Under a mower's floor hang sensors that tell grass from paving by its effect on an electrode. This part houses one. 12,000 a year. Datum: the underside of the tub's floor, which is 56 mm above the ground, and the sensor's axis.

- Floor 3 mm thick; two 3.5 x 13 mm screws from inside, 20.5 mm to each side of the axis; a 19 mm hole for the lead; a 2 mm sponge gasket.
- Circuit board: 24 mm across, 1.6 mm thick, top face 0.25 mm below the datum. It has a 2 mm notch at its edge, its floor 10.3 mm from the axis, and must not turn.
- Electrode: 16 x 10 mm, reaching 11.9 mm below the datum.
- The shortest grass stands 42 mm high and must touch the housing.
- The blade's tips pass 27 mm from the axis.
- Rain, mud, knocks from the lawn.

Grass 42 mm high ends 14 mm below the floor, so I let the tip hang 16 mm down and the shortest grass brushes it. Lower would only collect more knocks.

The wall should be thin for the signal and firm for the lawn. ASA at 2.5 mm is both, moulds easily and stands the weather. The electrode ends 1.6 mm above the inside of the tip.

The body is 28 mm across, just enough for the board, with 2 degrees of draft and an R6.5 edge that slides over tufts. That leaves 13 mm to the blade. A small key inside enters the board's notch.

An oval flange carries an ear on each side. Raised collars stop it 1.35 mm from the floor, so the sponge is squeezed by a third however hard the screws are driven. Their holes are blind, 10.6 mm deep for 10 mm of screw, and let no water in.

The model, in build123d:

```python
"""Probe cap. Z points up from the ground, so the underside of the tub's floor is at Z = 56; the sensor's axis is the Z axis."""

import math
from build123d import *

BOTH = (1, -1)
DRAFT, PILOT_DRAFT = 1.0, 0.6
WALL = 2.5
MID_PILOT = 2.8
BOARD_THICK = 1.6
TUB_Z = 56
GASKET_GAP = 1.35
PROBE_D = 28
PROBE_Z = 40
PROBE_FLANGE_D = 34
PROBE_EAR = 20.5
PROBE_BOARD_D = 24
PROBE_EAR_D, PROBE_COLLAR_D, EAR_COLLAR_D = 12.4, 27.2, 6


def tan(degrees):
    return math.tan(math.radians(degrees))


def polar(radius, degrees):
    return radius * math.cos(math.radians(degrees)), radius * math.sin(math.radians(degrees))


def pegs(points, d, z0, z1, draft=0.0, mode=Mode.ADD, on=Plane.XY):
    """Round bosses or holes in the open part: d across at z0, narrowing by the draft toward z1."""
    way = on.offset(z0) if z1 > z0 else Plane(on.offset(z0).origin, on.x_dir, -on.z_dir)
    flip, length = (1 if z1 > z0 else -1), abs(z1 - z0)
    with Locations(way), Locations(*[(x, flip * y) for x, y in points]):
        if draft:
            Cone(d / 2, d / 2 - length * tan(draft), length, align=(Align.CENTER, Align.CENTER, Align.MIN), mode=mode)
        else:
            Cylinder(d / 2, length, align=(Align.CENTER, Align.CENTER, Align.MIN), mode=mode)


def holes(points, d, z0, z1, draft=0.0, on=Plane.XY):
    pegs(points, d, z0, z1, draft, Mode.SUBTRACT, on)


def pilots(points, d, z0, z1, mode=Mode.SUBTRACT, on=Plane.XY):
    """Drafted holes for thread-forming screws, of size d at 5 from the mouth."""
    pegs(points, d + 10 * tan(PILOT_DRAFT), z0, z1, PILOT_DRAFT, mode, on)


def plate(width, length, radius, x=0.0, y=0.0, z=0.0):
    """A rectangular face, with round corners if it has a radius."""
    face = Face.make_rect(width, length, Plane((x, y, z)))
    return face.fillet_2d(radius, face.vertices()) if radius else face


def drafted(face, height, angle):
    """A level face extruded up or down, narrowing by the draft."""
    body = Solid.extrude(face, (0, 0, height))
    return body.draft(body.faces().filter_by(Axis.Z, reverse=True), Plane(face.center(), z_dir=(0, 0, height)), angle) if angle else body


def block(x, y, width, length, z0, z1, draft=DRAFT, radius=0.0):
    """A drafted block: width by length at z0, narrowing toward z1."""
    return drafted(plate(width, length, radius, x, y, z0), z1 - z0, draft)


PROBE_BOARD_Z = TUB_Z - BOARD_THICK - 0.25
PROBE_KEY = 10.3
PROBE_FACE_Z = TUB_Z - GASKET_GAP


def probe_flange(less=0.0, z=0.0):
    """An oval flange: the cap's circle and two ears, joined by their tangents."""
    big, small = PROBE_FLANGE_D / 2 - less, PROBE_EAR_D / 2 - less
    angle = math.degrees(math.acos((big - small) / PROBE_EAR))
    crown, ear = Vector(*polar(big, angle), z), Vector(*polar(small, angle), z) + Vector(PROBE_EAR, 0)
    at = lambda p, u, v: Vector(u * p.X, v * p.Y, z)
    edges = [Edge.make_line(at(crown, u, v), at(ear, u, v)) for u in BOTH for v in BOTH]
    edges += [Edge.make_three_point_arc(at(crown, 1, s), (0, s * big, z), at(crown, -1, s)) for s in BOTH]
    edges += [Edge.make_three_point_arc(at(ear, s, 1), (s * (PROBE_EAR + small), 0, z), at(ear, s, -1)) for s in BOTH]
    return Face(Wire(edges))


tip = PROBE_Z

seat, lugs = PROBE_BOARD_D / 2 + 0.2, [(s * PROBE_EAR, 0) for s in BOTH]
with BuildPart() as cap:
    pegs([(0, 0)], PROBE_D - 2 * GASKET_GAP * tan(2), PROBE_FACE_Z, tip, 2)
    fillet(cap.edges().sort_by(Axis.Z)[0], 6.5)
    loft([probe_flange(0, PROBE_FACE_Z), probe_flange(0.05, PROBE_FACE_Z - WALL)], ruled=True)
    pegs([(0, 0)], PROBE_COLLAR_D, PROBE_FACE_Z, TUB_Z, 3)
    pegs(lugs, EAR_COLLAR_D, PROBE_FACE_Z, TUB_Z, 3)
    pegs(lugs, 7.4, PROBE_FACE_Z, TUB_Z - 12, DRAFT)
    pilots(lugs, MID_PILOT, TUB_Z, TUB_Z - 10.6)
    with BuildPart(mode=Mode.SUBTRACT) as room:
        pegs([(0, 0)], PROBE_D - 2 * WALL, TUB_Z, tip + WALL, 2)
        fillet(room.edges().sort_by(Axis.Z)[0], 4)
    holes([(0, 0)], 2 * seat + 0.05, TUB_Z, PROBE_BOARD_Z, DRAFT)
    add(block(0, PROBE_KEY + 1.2, 1.9, 2.4, tip + 4, TUB_Z - 0.3, 0.6))  # key for the board

result = cap.part
```
